Behind an embedding station's work plate, this deck carries the dispenser, the lamp and the tray lids. Positions run sideways and back from the front face's middle. Side rails take M3 screws at ±269, 230/320/410; M3 panel studs pass at ±54, 230/320/410, and ±82.5/±242.5, 335/438. Trays of 180 × 166 mm lift out at ±162.5, 219. The dispenser post, 58 mm wide from 186 to 262 back, takes M4 screws at ±24, 224/250; pipe and heaters enter it from below between them. Its four small leads rise in bushes for 6 mm holes, at 24, 208 and −6/4/14, 266. The lamp's 16 mm bush sits at −30, 307, and a 6 mm stop pin circles it at 25 mm radius, 50° either way from due right. Hinge leaves, 0.8 mm thick, lie under the lids at ±110.5 and ±214.5, 306. The work plate ends 126.5 back, its middle 103 mm at 185.5. The housing is 565 mm wide inside. Hands press anywhere with 50 N; 150 a year.

So many openings in one flat piece suit the laser. The sheet is aluminium 5052-H32, 4 mm thick, 559 mm wide. After cutting, only the hinge pockets and the countersinks for the rail screws are machined. The pockets are 1.2 mm deep, so the 0.8 mm leaves lie below the surface and the lids close flat.

The tray openings are 183 × 169 mm, 1.5 mm clear all round. A slot 35 mm wide runs in from the front under the post for its pipe and heaters, and the post stands on both its edges, through the centre panel.

The lamp's stop is a curved slot 7 mm wide, whose ends meet the 6 mm pin at 50° each way, so no further part is needed.

The weakest place is the strip in front of each tray, 7.5 mm wide and 183 mm long. With 50 N at its middle the stress is 50 × 183 / 4 / 20 mm³ = 114 MPa, against about 190 MPa yield.

The model, in FreeCAD:

```python
"""Deck plate."""

import math
import FreeCAD as App
import Part
from FreeCAD import Vector

SIDES = (-1, 1)
DOWN = (0, 0, -1)


def both_sides(points):
    """The points on the left, then on the right."""
    return [(side * x, *rest) for side in SIDES for x, *rest in points]


def grid(xs, ys):
    return [(x, y) for x in xs for y in ys]


def spread(pitch, count, middle=0):
    return [middle + (k - (count - 1) / 2) * pitch for k in range(count)]


def level(points, z):
    return [(x, y, z) for x, y in points]


GAP = 0.5
ROUTER_R = 2
FREE_M3 = 3.4
FREE_M4 = 4.5
SINK_M3 = 6.8
STUD_HOLE = 5
RAIL_X = (64, 279)
RAIL_Y = 320
RAIL_HOLE = 10
RAIL_TOPS = spread(90, 3)
DECK_T = 4
DECK_X = 279.5
DECK_REAR = 453
LID_X = 162.5
HINGE_Y = 306
HINGE_X = (-52, 52)
LEAF_POCKET, LEAF_DEEP = (24, 30), 1.2  # in the deck
LID_STUDS = grid((-80, 80), (335, 438))
WELL_W, WELL_L, SLOT_X, SLOT_Y = 183, 169, 17.5, 258  # openings of the deck
TRAY_Y = 219
PLATE_Y = (62.5, 126.5)
STEM_X, STEM_Y = 51.5, 185.5
POST_Y = (186, 262)
POST_FEET = grid((-24, 24), (224, 250))
RISER_LEADS, RISER_LANE = {"valve": 14, "dispenser sensor": 4, "fill light": -6}, POST_Y[1] + 4  # they rise behind the post
SWITCH_LEAD = (24, 208)
LAMP, SWIVEL = (-30, 307), 50  # the head stays out of the lids' way
BUSH_D = 16
STOP_R = 25
STOP_PIN_D = 6


def countersink(points, way):
    """Seats for ISO 10642 M3."""
    return [Part.makeCone(SINK_M3 / 2, FREE_M3 / 2, (SINK_M3 - FREE_M3) / 2, Vector(*point), Vector(*way)) for point in points]


def mirrored(right):
    """A whole outline from its right half."""
    return [*right, *[(-x, y) for x, y in right[::-1]]]


def holes(points, d):
    return [Part.makeCylinder(d / 2, DECK_T, Vector(x, y, 0)) for x, y in points]


def upright_edges(shape):
    """The vertical edges of a plain prism."""
    middle = shape.BoundBox.Center.z
    return [e for e in shape.Edges if abs(e.CenterOfMass.z - middle) < 0.01]


def rounded_box(x, y, z, width, length, r):
    """A box as thick as the deck, centred on x and y, standing on z."""
    box = Part.makeBox(width, length, DECK_T, Vector(x - width / 2, y - length / 2, z))
    return box.makeFillet(r, upright_edges(box))


PANEL_STUDS, DECK_SCREWS = [both_sides([(x - RAIL_HOLE, RAIL_Y + y) for y in RAIL_TOPS]) for x in RAIL_X]
DECK_FRONT = PLATE_Y[1] + GAP
HINGES = [side * LID_X + x for side in SIDES for x in HINGE_X]
LEAD_HOLES = [SWITCH_LEAD, *[(x, RISER_LANE) for x in RISER_LEADS.values()]]
REAR_STUDS = [(side * LID_X + x, y) for side in SIDES for x, y in LID_STUDS]


def deck_outline(half, lamp_hole):
    """What deck plate and centre panel share: notches for the work plate's stem and the dispenser's leads, and the dispenser's and lamp's holes."""
    stem_x, stem_y = STEM_X + GAP, STEM_Y + GAP
    points = mirrored([(SLOT_X, SLOT_Y), (SLOT_X, stem_y), (stem_x, stem_y), (stem_x, DECK_FRONT), (half, DECK_FRONT), (half, DECK_REAR)])
    corners = [Vector(x, y, 0) for x, y in points]
    outline = Part.Face(Part.makePolygon(corners + corners[:1])).extrude(Vector(0, 0, DECK_T))
    outline = outline.makeFillet(ROUTER_R + GAP, [e for e in upright_edges(outline) if abs(e.CenterOfMass.x) < half - 0.01])
    return outline.cut(holes(POST_FEET, FREE_M4) + holes(LEAD_HOLES, 6) + holes([LAMP], lamp_hole))


def leaf_pocket(x):
    return rounded_box(x, HINGE_Y, DECK_T - LEAF_DEEP, *LEAF_POCKET, 4.5)


def stop_slot():
    end = math.radians(SWIVEL) - GAP / STOP_R  # the slot's ends stop the lamp's pin
    r = STOP_PIN_D / 2 + GAP

    def at(radius, angle, along=0):
        """A point around the lamp, moved along the tangent."""
        return Vector(
            LAMP[0] + radius * math.cos(angle) - along * math.sin(angle),
            LAMP[1] + radius * math.sin(angle) + along * math.cos(angle),
            0,
        )

    inner, outer = STOP_R - r, STOP_R + r
    arcs = [
        Part.Arc(at(outer, -end), at(outer, 0), at(outer, end)),
        Part.Arc(at(outer, end), at(STOP_R, end, r), at(inner, end)),
        Part.Arc(at(inner, end), at(inner, 0), at(inner, -end)),
        Part.Arc(at(inner, -end), at(STOP_R, -end, -r), at(outer, -end)),
    ]
    return Part.Face(Part.Wire([arc.toShape() for arc in arcs])).extrude(Vector(0, 0, DECK_T))


def deck_blank():
    deck = deck_outline(DECK_X, BUSH_D + 0.2)
    deck = deck.cut([rounded_box(x, y, 0, WELL_W, WELL_L, 2) for x, y in both_sides([(LID_X, TRAY_Y)])])
    deck = deck.cut(holes(PANEL_STUDS + REAR_STUDS, STUD_HOLE) + holes(DECK_SCREWS, FREE_M3))
    return deck.cut(stop_slot())


deck = deck_blank()
deck = deck.cut(countersink(level(DECK_SCREWS, DECK_T), DOWN))
deck = deck.cut([leaf_pocket(x) for x in HINGES])

result = deck
Part.show(result)
```
